- One of two upright side plates that tie a robot's tool together. The same piece should serve left and right.
- Datum: the wrist centre, x and z in the plate's plane, mm.
- Adapter: its 12 mm thick end meets the plate's flat side, centred at (67.9, -67.9) and running up at 45°. It has M6 threads 20 either side of centre and 4 mm dowels 10 either side.
- Cross beam: flat back at x 164, screws at z -39 and -77, dowels at z -48 and -68.
- Gripper carrier: flat top at z -158, M5 screws at x 51 and 89, dowel at x 70.
- Vacuum switch: stands on top at z -33, one M4 screw at x 118.
- Each plate carries up to 80 N in any direction.
- Dry indoor use; 1,600 a year.

Three neighbours meet this plate on edges and one on its face, so it needs thickness for threads more than for strength. At 10 mm an M5 thread in the edge keeps 2.5 mm on each side. I mill it from 6061 plate, drill three edges, tumble and anodise it.

The outline joins the three seats by the shortest way: a leg down to the carrier, 59 mm wide at its lightening hole and 52 mm at its foot, and an arm out to the beam, with a 25 mm hollow radius in the corner between them. A 34 mm hole lightens the leg by about 25 g and leaves some 12 mm on each side, plenty for 80 N.

The adapter's screws pass through 6.6 mm holes, and dowels set the angle. The edges for the beam and the carrier also have dowel holes, so both return to the same place after service. All edge holes lie in the middle of the thickness and the others go right through, so the plate can be turned round for the other side.

The part in build123d (millimetres):

```python
"""Tool cheek."""

from math import acos, atan2, copysign, cos, hypot, pi, radians, sin
from build123d import *

FLANGE_REACH = 90
TOOL_ANGLE = 45
LEAD_IN = 0.5
PITCH = {3: 0.5, 4: 0.7, 5: 0.8, 6: 1, 8: 1.25}
CORE = {3: 2.5, 4: 3.3, 5: 4.2, 6: 5, 8: 6.8}
CLEAR = {3: 3.4, 4: 4.5, 5: 5.5, 6: 6.6, 8: 9, 16: 18}


def toward(point, length, degrees):
    return point[0] + length * cos(radians(degrees)), point[1] + length * sin(radians(degrees))


def grid(across, along):
    return [(a, b) for a in across for b in along]


def turned_about(points, centre, degrees):
    return [toward(toward(centre, a, degrees), b, degrees + 90) for a, b in points]


ADAPTER = (12, 122, 60)
CHEEK_THICK, CHEEK_Y, ADAPTER_SCREWS, ADAPTER_DOWELS = 10, 66, (-20, 20), (-10, 10)
BEAM_BACK = 164
BEAM_HEIGHT = 50
BEAM_Z = -58
BEAM_SCREWS, BEAM_DOWELS = grid((-CHEEK_Y, CHEEK_Y), (-19, 19)), grid((-CHEEK_Y, CHEEK_Y), (-10, 10))
ROW_X = 70
CARRIER_TOP = -158
CARRIER_SCREWS = grid((-19, 19), (-CHEEK_Y, CHEEK_Y))
TOOL_CHEEK = [(BEAM_BACK - 4, -37, 4), (92, -39, 6), (46, -86, 8), (48, CARRIER_TOP + 4, 4), (92, CARRIER_TOP + 4, 4), (125, -108, -25), (BEAM_BACK - 4, -79, 4)]
CHEEK_HOLES, CHEEK_DOWELS = (turned_about(grid((FLANGE_REACH + ADAPTER[0] / 2,), row), (0, 0), -TOOL_ANGLE) for row in (ADAPTER_SCREWS, ADAPTER_DOWELS))
SWITCH_SCREW = (118, 0)
CUT = Mode.SUBTRACT
ACROSS = {"X": Plane.YZ, "Y": Plane.XZ, "Z": Plane.XY}


def plane(axis, level):
    return ACROSS[axis].offset(-level if axis == "Y" else level)


def spots(way, level, points=((0, 0),)):
    """Places on the plane at that level, each looking along way ("+Y", "-Z")."""
    out = [float(way[0] + "1") * (way[1] == axis) for axis in "XYZ"]
    face = plane(way[1], level)
    return [Plane(face.from_local_coords((*p, 0)), face.x_dir, out).location for p in points]


def outline(circles, inset=0):
    """The wire round a list of circles, drawn in by inset."""
    def point(circle, angle):
        return circle[0] + (circle[2] - inset) * cos(angle), circle[1] + (circle[2] - inset) * sin(angle)
    pairs = list(zip(circles, circles[1:] + circles[:1]))
    normals = [atan2(b[1] - a[1], b[0] - a[0]) - acos((a[2] - b[2]) / hypot(b[0] - a[0], b[1] - a[1])) for a, b in pairs]
    edges = []
    for k, (a, b) in enumerate(pairs):
        sweep_angle = (normals[k] - normals[k - 1]) % copysign(2 * pi, a[2])
        edges.append(Edge.make_three_point_arc(*(point(a, normals[k - 1] + sweep_angle * t) for t in (0, 0.5, 1))))
        edges.append(Edge.make_line(point(a, normals[k]), point(b, normals[k])))
    return Wire(edges)


def slab(axis, circles, *stations, mode=Mode.ADD):
    """An outline lofted along an axis through stations (level, inset): draft and bevels."""
    add(Solid.make_loft([plane(axis, level) * outline(circles, inset) for level, inset in sorted(stations)], ruled=True), mode=mode)


def sink(places, *stations):
    """Cuts a round form of stations (depth, diameter) in at each place."""
    corners = [(0, 0, -stations[0][0]), *((d / 2, 0, -depth) for depth, d in stations), (0, 0, -stations[-1][0])]
    with Locations(*places):
        add(Solid.revolve(Face(Wire.make_polygon(corners)), 360, Axis.Z), mode=CUT)


def holes(places, diameter, depth):
    sink(places, (0, diameter), (depth, diameter))


def tapped(places, thread, depth):
    """Blind threads, drilled two and a half pitches deeper."""
    sink(places, (0, thread), (depth, thread), (depth, CORE[thread]), (depth + 2.5 * PITCH[thread], CORE[thread]))


def seat(places, diameter, depth):
    """A fitting bore with its lead-in."""
    sink(places, (0, diameter + 2 * LEAD_IN), (LEAD_IN, diameter), (depth, diameter))


half = CHEEK_THICK / 2
with BuildPart() as cheek:
    slab("Y", TOOL_CHEEK, (-half, 0), (half, 0))
    holes(spots("+Y", half, [(70, -114)]), 34, CHEEK_THICK)
    holes(spots("+Y", half, CHEEK_HOLES), CLEAR[6], CHEEK_THICK)
    holes(spots("+Y", half, CHEEK_DOWELS), 4, CHEEK_THICK)
    seat(spots("-Z", CARRIER_TOP, [(ROW_X, 0)]), 4, 9)
    tapped(spots("+X", BEAM_BACK, [(0, BEAM_Z + z) for _, z in BEAM_SCREWS[:2]]), 5, 11.5)
    seat(spots("+X", BEAM_BACK, [(0, BEAM_Z + z) for _, z in BEAM_DOWELS[:2]]), 4, 9)
    tapped(spots("-Z", CARRIER_TOP, [(ROW_X + x, 0) for x, _ in CARRIER_SCREWS[::2]]), 5, 12.5)
    tapped(spots("+Z", BEAM_Z + BEAM_HEIGHT / 2, [SWITCH_SCREW]), 4, 9)

result = cheek.part
```
